At the shoulder of a robot arm a cable harness passes from the fixed side to the turning arm. It rises at the rear, must be led over the top, and then hangs free in front. This part leads and holds it. Places are (rear, up) in mm from the shoulder axis.

- Harness: 23 mm wide and 14 mm thick, its width parallel to the axis, its middle 15.5 mm off the mounting face
- It arrives from below near (86, −98) and leaves downward in front, about 20° below the axis
- No bend under 42 mm radius
- Inside the guide, a drum with its own turn of harness rotates within a 50 mm radius
- Mounting: M4 threads at (84.0, −48.3) and (−64.0, −31.8)
- A cover leaves 29.8 mm of depth from the face
- The harness must not creep along the guide as the arm swings through 220°
- 400 needed yearly

A strip standing on edge round the drum gives the harness a smooth road. I cut it from 1.5 mm DC01 sheet by laser, bend two feet, roll the arc and zinc-plate it. One piece replaces a machined ring with brackets.

The inner radius is 55 mm, 5 mm clear of the harness on the drum. The harness lies on the outside, so its bends stay well above 42 mm. The arc covers 187°, from 13° above the rear to 20° below the front. A straight end of 80 mm meets the rising harness, and one of 16 mm lets it go.

The strip is 24 mm wide, just over the harness, and its outer edge stands 27.5 mm off the face, inside the cover. Both feet turn outward, away from the drum, with 4.5 mm holes over the two threads. Four pairs of notches, 6 mm wide and 2 mm deep, keep cable ties from sliding.

CAD program (build123d, mm):

```python
"""Loop guide. The origin is on the strip's inner face, halfway across it, where the arc starts 13 degrees above the rear.
x runs along the strip into the arc, y toward the mounting face at y = 15.5, and z away from the shoulder axis, which lies along y at x = 0, z = -55."""

import math
from collections import namedtuple
from build123d import *

LEAD = 0.5  # chamfer at the mouth of a seat
PITCH = {3: 0.5, 4: 0.7, 5: 0.8, 6: 1, 8: 1.25, 10: 1, 14: 1.5, 16: 1.5}  # M10, M14 and M16 are the fine threads of fittings
CLEARANCE = {3: 3.4, 4: 4.5, 5: 5.5, 6: 6.6, 8: 9, 12: 14}
TURRET_FACE = 116
TIE_NOTCH = (2, 6)
STRIP_HALF = 12
LOOP_Y = 131.5
GUIDE_R, GUIDE_T, GUIDE_ARC, GUIDE_LEGS = 55, 1.5, (13, 200), (80, 16)  # a rolled strip; its straight ends
GUIDE_FEET, GUIDE_FOOT = (-66, 8), (12, 21, 16)  # their places on those ends; width, length, screw
GUIDE_TIES = (-50, 60, 116, 173)  # along the strip from the start of its arc
Site = namedtuple("Site", "origin u v way")  # a face to work from: its two directions, and the way out of the metal
X, Y, Z = Vector(1, 0, 0), Vector(0, 1, 0), Vector(0, 0, 1)


def site(way, level=0):
    """A face square to an axis. Places on it are (y, z), (x, z) or (x, y)."""
    u, v, w = {"X": (Y, Z, X), "Y": (X, Z, Y), "Z": (X, Y, Z)}[way[1]]
    return Site(w * level, u, v, w if way[0] == "+" else -w)


def at(s, u=0, v=0, h=0):
    return s.origin + s.u * u + s.v * v + s.way * h


def spot(s, u=0, v=0, h=0):
    return Plane(at(s, u, v, h), x_dir=s.u, z_dir=s.way).location


def ring(pcd, count, start=0, centre=(0, 0)):
    turns = [math.radians(start + 360 * k / count) for k in range(count)]
    return [(centre[0] + pcd / 2 * math.cos(a), centre[1] + pcd / 2 * math.sin(a)) for a in turns]


def rounded(corners):
    """An outline is a list of circles (u, v, radius), anticlockwise, that a taut band runs round; a hollow has a negative radius.
    This gives the one of a polygon whose corners (u, v, radius) are rounded."""
    circles = []
    for a, (u, v, r), b in zip(corners[-1:] + corners, corners, corners[1:] + corners):
        come, go = math.atan2(v - a[1], u - a[0]), math.atan2(b[1] - v, b[0] - u)
        turn = (go - come + math.pi) % math.tau - math.pi
        r = math.copysign(r, turn)
        reach, way = r / math.cos(turn / 2), come + turn / 2 + math.pi / 2
        circles.append((u + reach * math.cos(way), v + reach * math.sin(way), r))
    return circles


def arcs(outline, inset=0):
    """The outline moved in by inset, as (start, middle, end, centre, radius) for each corner; straight lines join them."""
    ways = []
    for a, b in zip(outline, outline[1:] + outline):
        ways.append(math.atan2(b[1] - a[1], b[0] - a[0]) - math.asin((b[2] - a[2]) / math.dist(a[:2], b[:2])))
    out = []
    for (u, v, r), come, go in zip(outline, ways[-1:] + ways, ways):
        turn = (go - come) % math.tau if r > 0 else -((come - go) % math.tau) if r < 0 else (go - come + math.pi) % math.tau - math.pi
        sharp = r == 0 or 0 < r <= inset
        reach = (r - inset) / (math.cos(turn / 2) if sharp else 1)
        turns = [come + turn / 2] * 3 if sharp else [come, come + turn / 2, go]
        out.append((*((u + reach * math.sin(a), v - reach * math.cos(a)) for a in turns), (u, v), 0 if sharp else r - inset))
    return out


def loop(s, outline, h=0, inset=0):
    if len(outline) == 1:
        return Wire.make_circle(outline[0][2] - inset, Plane(spot(s, *outline[0][:2], h)))
    corners, edges = arcs(outline, inset), []
    for (a, m, b, _, r), after in zip(corners, corners[1:] + corners):
        if r:
            edges.append(Edge.make_three_point_arc(at(s, *a, h), at(s, *m, h), at(s, *b, h)))
        edges.append(Edge.make_line(at(s, *b, h), at(s, *after[0], h)))
    return Wire(edges)


def prism(s, outline, low, high, inset=0):
    return Solid.extrude(Face(loop(s, outline, low, inset)), s.way * (high - low))


def turned(profile, s=site("+Z"), centre=(0, 0)):
    """A closed profile of (radius, height) revolved about a place on a face."""
    section = Face(Wire.make_polygon([at(s, centre[0] + r, centre[1], h) for r, h in profile]))
    return Solid.revolve(section, 360, Axis(at(s, *centre), s.way))


def rod(s, centre, d, low, high, top_d=None):
    return turned([(0, low), (d / 2, low), ((top_d or d) / 2, high), (0, high)], s, centre)


Pocket = namedtuple("Pocket", "site outline high")  # a flat floor on the face, with all above it gone inside the outline
Bore = namedtuple("Bore", "site centre d depth lead over", defaults=(0, 0))  # lead: chamfer of a seat; over: cleared above the face
Spigot = namedtuple("Spigot", "site centre d high reach")  # the face, round a boss that is left standing
Holes = namedtuple("Holes", "site places d depth kind over", defaults=("drill", 0))  # drill, ream, tap, or sink (a counterbore)
Track = namedtuple("Track", "site radius width depth start end")  # a groove round the face's origin, anticlockwise between these degrees


def cleared(s, places, m, depth):
    return Holes(s, places, CLEARANCE[m], depth)


def cutters(f):
    if isinstance(f, Track):
        first, middle, last = (at(f.site, *ring(2 * f.radius, 1, a)[0], -f.depth) for a in (f.start, (f.start + f.end) / 2, f.end))
        return [Solid.extrude(Face(Edge.make_three_point_arc(first, middle, last).offset_2d(f.width / 2)), f.site.way * f.depth)]
    if isinstance(f, Pocket):
        return [prism(f.site, f.outline, 0, f.high)]
    if isinstance(f, Spigot):
        r = f.d / 2
        return [turned([(r, 0), (f.reach, 0), (f.reach, f.high + 1), (r - LEAD - 1, f.high + 1), (r, f.high - LEAD)], f.site, f.centre)]
    if isinstance(f, Bore):
        r = f.d / 2
        mouth = [(r, -f.lead), (r + f.lead, 0), (0, 0)] if f.lead else [(r, f.over), (0, f.over)]
        return [turned([(0, -f.depth), (r, -f.depth), *mouth], f.site, f.centre)]
    r = f.d / 2
    if f.kind == "tap":  # the thread at its major diameter, and the core hole under it
        core, floor = r - PITCH[f.d] / 2, -f.depth - 2 * PITCH[f.d]
        return [turned([(0, floor), (core, floor), (core, -f.depth), (r, -f.depth), (r, f.over), (0, f.over)], f.site, p) for p in f.places]
    return [rod(f.site, p, f.d, -f.depth, f.over) for p in f.places]


def machine(features):
    """Cuts the features, in their order, from the part that is being built."""
    for f in features:
        add(cutters(f), mode=Mode.SUBTRACT)


def on_guide(s):
    """The guide's inner face, that far along the strip from the start of its arc; the guide's own frame is the one at 0."""
    rolled = min(max(s, 0), math.radians(GUIDE_ARC[1] - GUIDE_ARC[0]) * GUIDE_R)
    return Pos(0, 0, -GUIDE_R) * Rot(0, math.degrees(rolled / GUIDE_R), 0) * Pos(s - rolled, 0, GUIDE_R)


GUIDE_ROLLED, GUIDE_SOLE = math.radians(GUIDE_ARC[1] - GUIDE_ARC[0]) * GUIDE_R, LOOP_Y - TURRET_FACE
GUIDE_STANDS = [on_guide(start + place) for start, place in zip((0, GUIDE_ROLLED), GUIDE_FEET)]

t, (width, length, screw) = GUIDE_T, GUIDE_FOOT
with BuildPart(mode=Mode.PRIVATE) as foot:
    add(prism(site("+X"), rounded([(STRIP_HALF - 1, 0, 0), (GUIDE_SOLE, 0, 2 * t), (GUIDE_SOLE, length, 0), (GUIDE_SOLE - t, length, 0), (GUIDE_SOLE - t, t, t), (STRIP_HALF - 1, t, 0)]), -width / 2, width / 2))
    machine([cleared(site("+Y", GUIDE_SOLE), [(0, screw)], 4, t)])
with BuildPart() as guide:
    with BuildSketch(Plane.YZ):
        Rectangle(2 * STRIP_HALF, t, align=(Align.CENTER, Align.MIN))
    revolve(axis=Axis((0, 0, -GUIDE_R), Y), revolution_arc=GUIDE_ARC[1] - GUIDE_ARC[0])
    for start, run in zip((-GUIDE_LEGS[0], GUIDE_ROLLED), GUIDE_LEGS):
        with Locations(on_guide(start)):
            Box(run, 2 * STRIP_HALF, t, align=(Align.MIN, Align.CENTER, Align.MIN))
    with Locations(GUIDE_STANDS):
        add(foot.part)
    with Locations([on_guide(s) * Pos(0, side * STRIP_HALF, 0) for s in GUIDE_TIES for side in (-1, 1)]):
        Box(TIE_NOTCH[1], 2 * TIE_NOTCH[0], 4 * t, mode=Mode.SUBTRACT)

result = guide.part
```
